In a small encoder spindle, one bearing must be locked endwise while a second slides against a spring, and this piece does the locking, for 20,000 encoders a year. Starting from the front face of the locked bearing, whose outer ring is 13 mm across and whose inner ring and 6 mm shaft turn, the die-cast aluminium housing keeps its 13 mm bore for 2.7 mm, and a cone from there to 3.3 mm widens it to 14 mm; the sliding bearing begins 4 mm away, and a wave washer of 13.8 mm outside and 11 mm inside works in the last 1 mm with 10 N. It must hold from room temperature to about 95 °C.

A plain ring pressed into the bore is enough for 10 N, and it needs no thread or groove in a short hub. I turn it from brass C360 bar. Brass expands nearly as aluminium does, so the grip of 0.04 mm hardly changes when hot. A steel ring would lose about 13 × 75 × 10×10⁻⁶ = 0.01 mm, a quarter of it.

It is 13.04 mm outside and 3 mm long, which leaves the washer its 1 mm, provided that the housing's cone reaches its full 14 mm level with the ring's face. The bore is 10.5 mm: it clears the turning inner ring and shaft, and gives the washer's 11 mm inner edge a full face to lie on. The end that goes in first has a 0.3 mm chamfer, and its flat face bears on the outer ring.

For that I ask the housing's designer to move the cone 0.3 mm toward the locked bearing, so that it runs from 2.4 to 3 mm. With the cone from 2.7 to 3.3 mm, the washer's 13.8 mm edge meets it 0.18 mm before the ring's face. That leaves the washer 0.82 mm, and as it is 1.5 mm high when free, its force rises to about 10 × (1.5 − 0.82) / (1.5 − 1) = 14 N. A shorter ring wouldn't help, as the washer would still lie on the cone. With the cone moved, the washer lies on the ring and presses with its 10 N, and the ring still grips the 13 mm bore over 2.4 − 0.3 = 2.1 mm.

CAD program (CadQuery, mm):

```python
"""Bearing ring. z = 0 is its front face, toward the washer; the chamfered end, at z = 3, lies on the locked bearing."""

import cadquery as cq

SMALL_LEAD_IN = 0.3
SHRINK = 0.04
HUB_LIP_D = 10.5
LOCK_RING_L = 3  # the wide end of the housing's cone must be moved level with the front face
ENCODER_BEARING = (6, 13, 5, 8.2)

result = (
    cq.Workplane("XY")
    .circle((ENCODER_BEARING[1] + SHRINK) / 2)
    .extrude(LOCK_RING_L)
    .faces(">Z")
    .edges()
    .chamfer(SMALL_LEAD_IN)
    .cut(cq.Workplane("XY").circle(HUB_LIP_D / 2).extrude(LOCK_RING_L))
)
```
